The rotating top of a drone's outrunner motor joins shaft, magnet ring and propeller. Heights are from the top face of the upper bearing's inner ring, on which it rests. A steel shaft, 5.015 mm where it is pressed in, has a 7 mm head that sits on the propeller's seat at 7.5 mm. The propeller hub is centred by that head and held by two M3 screws 12 mm apart, reaching 4.6 mm down. The magnet ring has a 51 mm bore and ends at 2 mm; its fourteen magnets, 20° wide, end at 0 and must be evenly spaced. Below, a fixed post of 17 mm with an 11 mm opening rises to 1 mm, and coils, between 24.8 and 43 mm across, to 2.4 mm; their 46 mm iron core ends at 0. Cooling air comes up past the coils and must get out. Loads are 32 N of lift and 0.8 N m, at up to 7,500 rpm; 120 a year.

Everything on the rotor is centred by this part, so bore, spigot and seat are turned from 6061; channels, teeth and threads are milled after. A 7 mm hub passes through the post's opening and stands on the bearing's inner ring alone.

A 50.94 mm spigot enters the magnet ring, and the 55 mm rim rests on its end. Fourteen teeth, 5.2° wide, reach down into the 5.7° gaps and space the magnets without a jig.

The underside is hollowed to 3 mm, which clears the coils by 0.6 mm. Fourteen radial channels, 5 mm wide, run outward from there and open above the ring in slots 1.4 mm high. As the bell turns they throw the warm air out. A skin of 2.5 mm remains over them.

Around the shaft the metal is 5.5 mm thick, enough for the screws: the torque loads each with 0.8 / (2 x 0.006) = 67 N. Six 2 mm holes pierce the boss.

The part in FreeCAD (millimetres):

```python
"""Bell; z runs up from the underside of the motor's base, so the bearing's top face, the brief's datum, is at z = 19."""

import math
import FreeCAD as App
import Part
from FreeCAD import Vector

LEAD_IN = 0.3
BEARING_BORE = 5
BEARING_TOP = 19
STATOR_Z = 11
MAGNETS = 14
SPACING_ARC = 5.2
SPACING_H = 2
RING_BORE, RING_H = 51, 10
BELL_D, BELL_Z, BELL_TOP, BELL_SKIN = 55, STATOR_Z + RING_H, 26, 2.5
BELL_BOSS_D, BELL_CORE_D, BELL_HUB_D, BELL_VENT_R, BELL_VENT_D = 22, 23, 7, 9, 2
BELL_VENT_ANGLES = (60, 90, 120, 240, 270, 300)
FAN_Z, FAN_R, FAN_W, OUTLET_Z = 22, (14.5, 21.3), 5, 22.4  # radial channels throw the air out through the seam over the ring
SEAT_Z = 26.5
SEAT_SCREW_X = 6
BELL_SPIGOT_D = RING_BORE - 0.06
BELL_SPIGOT_WALL = 1.5
BELL_EDGE = 1
ORIGIN, AXIS_Z = Vector(0, 0, 0), Vector(0, 0, 1)


def polar(radius, angle):
    return radius * math.cos(math.radians(angle)), radius * math.sin(math.radians(angle))


BELL_VENTS = [polar(BELL_VENT_R, a) for a in BELL_VENT_ANGLES]


def half_section(points):
    """The half section (radius, z) of a round piece."""
    return Part.Face(Part.makePolygon([Vector(r, 0, z) for r, z in points + points[:1]]))


def slot(inner, outer, width, z):
    """A slot along x, with its end arcs centred on inner and outer."""
    h = width / 2
    a, b = Vector(inner, -h, z), Vector(outer, -h, z)
    c, d = Vector(outer, h, z), Vector(inner, h, z)
    return Part.Face(Part.Wire([
        Part.LineSegment(a, b).toShape(),
        Part.Arc(b, Vector(outer + h, 0, z), c).toShape(),
        Part.LineSegment(c, d).toShape(),
        Part.Arc(d, Vector(inner - h, 0, z), a).toShape(),
    ]))


R, spigot, low = BELL_D / 2, BELL_SPIGOT_D / 2, BEARING_TOP - SPACING_H
tooth = half_section([(spigot - BELL_SPIGOT_WALL, low), (spigot - LEAD_IN, low), (spigot, low + LEAD_IN), (spigot, BEARING_TOP), (spigot - BELL_SPIGOT_WALL, BEARING_TOP)]).revolve(ORIGIN, AXIS_Z, SPACING_ARC)
part = half_section([(BEARING_BORE / 2, BEARING_TOP), (BELL_HUB_D / 2, BEARING_TOP), (BELL_HUB_D / 2, BELL_Z), (BELL_CORE_D / 2, BELL_Z), (BELL_CORE_D / 2, FAN_Z),
                     (spigot - BELL_SPIGOT_WALL, FAN_Z), (spigot - BELL_SPIGOT_WALL, BEARING_TOP), (spigot, BEARING_TOP), (spigot, BELL_Z),
                     (R, BELL_Z), (R, BELL_TOP - BELL_EDGE), (R - BELL_EDGE, BELL_TOP), (BELL_BOSS_D / 2, BELL_TOP), (BELL_BOSS_D / 2, SEAT_Z), (BEARING_BORE / 2, SEAT_Z)]).revolve(ORIGIN, AXIS_Z, 360)

start = 180 / MAGNETS - SPACING_ARC / 2
part = part.multiFuse([tooth.rotated(ORIGIN, AXIS_Z, start + i * 360 / MAGNETS) for i in range(MAGNETS)]).removeSplitter()

for (inner, outer), top in ((FAN_R, BELL_TOP - BELL_SKIN), ((FAN_R[1], R), OUTLET_Z)):
    channel = slot(inner, outer, FAN_W, top).extrude(Vector(0, 0, low - top))
    part = part.cut([channel.rotated(ORIGIN, AXIS_Z, i * 360 / MAGNETS) for i in range(MAGNETS)]).removeSplitter()

depth = SEAT_Z - low + 1
holes = [Part.makeCylinder(1.5, depth, Vector(x, 0, low)) for x in (-SEAT_SCREW_X, SEAT_SCREW_X)]
holes += [Part.makeCylinder(BELL_VENT_D / 2, depth, Vector(x, y, low)) for x, y in BELL_VENTS]
part = part.cut(holes).removeSplitter()

result = part
Part.show(result)
```
